- Holds three rotary controls and a signal lamp behind an oven's front fascia.
- Datum: x = 0 on the fascia's centreline, y = 0 at the bracket's front plane (positive backwards), z = 0 at the worktop.
- Controls: behind the bracket, with 6 mm shafts at x 0, z 95, 160 and 225. Each has two M4 threads at x ±14. The largest body is 52 mm across.
- Lamp: snaps into a 6 mm hole in sheet of up to 1 mm, at z 266. A lens skirt, 37 x 12 mm, rests flat round it.
- Fascia: 3.5 mm screws from behind at x ±29, z 48 and 256.
- Base: top at z 20.5. A 3 mm screw comes up at x 0, y 7.5.
- Room: x -50 to 35.
- Load: 50 N pushed on any knob, and turning by hand.
- Around 100 °C; must conduct to earth.
- 100,000 a year.

The load that matters is 50 N on the middle knob, about halfway between fascia screws 208 mm apart: 2,600 Nmm. A flat 0.8 mm strip, 69 mm wide, would bend about 16 mm. With a 10 mm flange down each side the same sheet becomes a channel. It bends about 0.1 mm and sees some 57 MPa through the control's holes.

So it is a channel in 0.8 mm galvanised steel, which also conducts to earth and suits the lamp's snap. At 69 mm wide it keeps inside x 35 and clears the 52 mm control between its flanges.

The web runs up to z 277.6, past the lens skirt. Shaft holes are 8 mm, so the shafts never rub. The M4 holes are 4.5 mm and the fascia holes 4 mm.

At the bottom a 34 mm wide foot turns back onto the base. Its hole is drawn into a collar, so a thread-forming M3 screw holds without a nut. A progressive die makes all of it.

The part in CadQuery (millimetres):

```python
"""Control bracket."""

import math

import cadquery as cq

WIDTH = 450
FOOT_H = 20
TRIM_W = 23
FASCIA_W = 75
RECESS = (WIDTH - TRIM_W - FASCIA_W) / 2  # half the room for the door
RIGHT = RECESS + FASCIA_W
FASCIA_X = RIGHT - FASCIA_W / 2
T = 0.5
BRACKET_T = 0.8
FLANGE = 13
CLEAR = 4
M3_PILOT = 2.7  # DIN 7500 M3 screws form 3.2 turns of thread, 0.15 deep, in sheet and collar
M4_CLEAR = 4.5
COLLAR_H = 0.8
BASE_Z = FOOT_H + T
BRACKET_SCREW = (FASCIA_X, 8)
BOSS_Z = (48, 256)
FASCIA_SCREWS = [(x, z) for x in (-29, 29) for z in BOSS_Z]
KNOB_PITCH = 65
SELECTOR_Z = 160
THERMOSTAT_Z, TIMER_Z = SELECTOR_Z + KNOB_PITCH, SELECTOR_Z - KNOB_PITCH
KNOB_Z = (THERMOSTAT_Z, SELECTOR_Z, TIMER_Z)
SHAFT_D = 6
CONTROL_SCREWS = (-14, 14)
LAMP_Z = 266
LAMP_D = 6
X, Y, Z = cq.Vector(1, 0, 0), cq.Vector(0, 1, 0), cq.Vector(0, 0, 1)


def flange(corner, web, leg, length, height=FLANGE, t=T):
    """A square bend of outer radius 2 t, with its leg; web and leg run from the middle of the outside corner."""
    r = 2 * t
    outer = r - r * math.sqrt(0.5)
    inner = r - (r - t) * math.sqrt(0.5)
    return (
        cq.Workplane(cq.Plane(corner, web, web.cross(leg)))
        .moveTo(0, height)
        .lineTo(0, r)
        .threePointArc((outer, outer), (r, 0))
        .lineTo(r, t)
        .threePointArc((inner, inner), (t, r))
        .lineTo(t, height)
        .close()
        .extrude(length / 2, both=True)
        .edges(cq.selectors.ParallelDirSelector(web))
        .fillet(2)
    )


# A channel that carries the three controls and the lamp
width = FASCIA_W - 6
blank_h = LAMP_Z + 10 - BASE_Z
sheet = (
    cq.Workplane("XZ")
    .moveTo(0, BASE_Z + 2 * BRACKET_T + blank_h / 2)
    .rect(width - 4 * BRACKET_T, blank_h)
    .extrude(-BRACKET_T)
    .edges("|Y and >Z")
    .fillet(3)
    .pushPoints(FASCIA_SCREWS)
    .circle(CLEAR / 2)
    .cutThruAll()
    .pushPoints([(x, z) for x in CONTROL_SCREWS for z in KNOB_Z])
    .circle(M4_CLEAR / 2)
    .cutThruAll()
    .pushPoints([(0, z) for z in KNOB_Z])
    .circle((SHAFT_D + 2) / 2)
    .cutThruAll()
    .pushPoints([(0, LAMP_Z)])
    .circle(LAMP_D / 2)
    .cutThruAll()
)

# The foot, with a collar for a thread-forming M3 screw
foot_screw = (0, BRACKET_SCREW[1] - T)
foot = (
    flange((0, 0, BASE_Z), Z, Y, 34, t=BRACKET_T)
    .copyWorkplane(cq.Workplane("XY", origin=(0, 0, BASE_Z)))
    .pushPoints([foot_screw])
    .circle((M3_PILOT + BRACKET_T) / 2)
    .extrude(BRACKET_T + COLLAR_H)
    .pushPoints([foot_screw])
    .circle(M3_PILOT / 2)
    .cutThruAll()
)
sheet = sheet.union(foot)

for s in (-1, 1):
    corner = (s * width / 2, 0, sum(BOSS_Z) / 2)
    sheet = sheet.union(flange(corner, X * -s, Y, BOSS_Z[1] - BOSS_Z[0] + 16, 10, BRACKET_T))

result = sheet
```
